- The large gear of a reduction stage between a motor and a worm. The actuator has two equal stages, so 6,000 wheels are needed a year.
- Each stage: ratio 3.6 to 3.8 on 32 mm centres. The pinion's teeth will be cut to match; it needs at least 17, to avoid undercut at 20°.
- Shaft: Ø9.98 seat, 10 mm long, with a 3 x 3 x 8 key standing 6.2 mm from the axis. A shoulder holds the wheel on one side, a circlip or a bush's flange on the other.
- Room: Ø55.
- Torque up to 4.2 N m in the slower stage; up to 340 rpm in the faster one.
- Runs both ways, in grease, for life.

The centres and the pinion's 17 teeth settle the pitch. Module 1 gives 64 teeth in all, so 17:47 and a ratio of only 2.8. Module 0.8 gives 80, so 17:63 and 3.71. The wheel is then 52 mm across and fits the room.

It fills the 10 mm seat. The tooth load is 4,200 / 25.2 = 167 N, or 21 N/mm² on width times module, so the teeth are lightly loaded. A plain solid disc will do, with no hub or web to turn.

The blank is turned, hobbed, and broached for a keyway that reaches 6.4 mm from the axis, 0.2 mm above the key. 42CrMo4, nitrided after cutting, resists wear, and one wheel serves both stages.

CAD program (FreeCAD, mm):

```python
"""Spur wheel."""

import FreeCAD as App
import Part
from FreeCAD import Vector
from math import acos, cos, degrees, pi, radians, sin, tan


def polar(r, angle):
    return Vector(r * cos(radians(angle)), r * sin(radians(angle)), 0)


SPUR_M = 0.8
SPUR_N = 63
SPUR_W = 10
KEY_W = 3
KEYWAY_TOP = 6.4


def block(x, y, z):
    return Part.makeBox(x[1] - x[0], y[1] - y[0], z[1] - z[0], Vector(x[0], y[0], z[0]))


def arc(r, start, end):
    return Part.Arc(polar(r, start), polar(r, (start + end) / 2), polar(r, end)).toShape()


def spline(points):
    curve = Part.BSplineCurve()
    curve.interpolate(points)
    return curve.toShape()


def teeth(module, count, backlash, tip=1, root=1.25):
    """Section of a 20 degree involute gear, with a tooth on +x."""
    r, pressure = module * count / 2, radians(20)
    base, low, high = r * cos(pressure), r - root * module, r + tip * module

    def involute(radius):
        a = acos(min(base / radius, 1))
        return tan(a) - a

    def half(radius):
        return degrees(pi / 2 / count - backlash / 2 / r + involute(r) - involute(radius))

    start = max(base, low)
    flank = [start + (high - start) * (k / 4) ** 1.5 for k in range(5)]
    tooth = [spline([polar(f, way * half(f)) for f in flank]) for way in (-1, 1)]
    if base > low:
        tooth += [Part.makeLine(polar(low, way * half(low)), polar(base, way * half(low))) for way in (-1, 1)]
    tooth += [arc(high, -half(high), half(high)), arc(low, half(low), 360 / count - half(low))]
    edges = [edge.rotated(Vector(0, 0, 0), Vector(0, 0, 1), 360 * k / count) for k in range(count) for edge in tooth]
    return Part.Face(Part.Wire(Part.sortEdges(edges)[0]))


wheel = teeth(SPUR_M, SPUR_N, 0.08).extrude(Vector(0, 0, SPUR_W))
wheel = wheel.cut(Part.makeCylinder(5, SPUR_W))
wheel = wheel.cut(block((0, KEYWAY_TOP), (-KEY_W / 2, KEY_W / 2), (0, SPUR_W)))

result = wheel
Part.show(result)
```
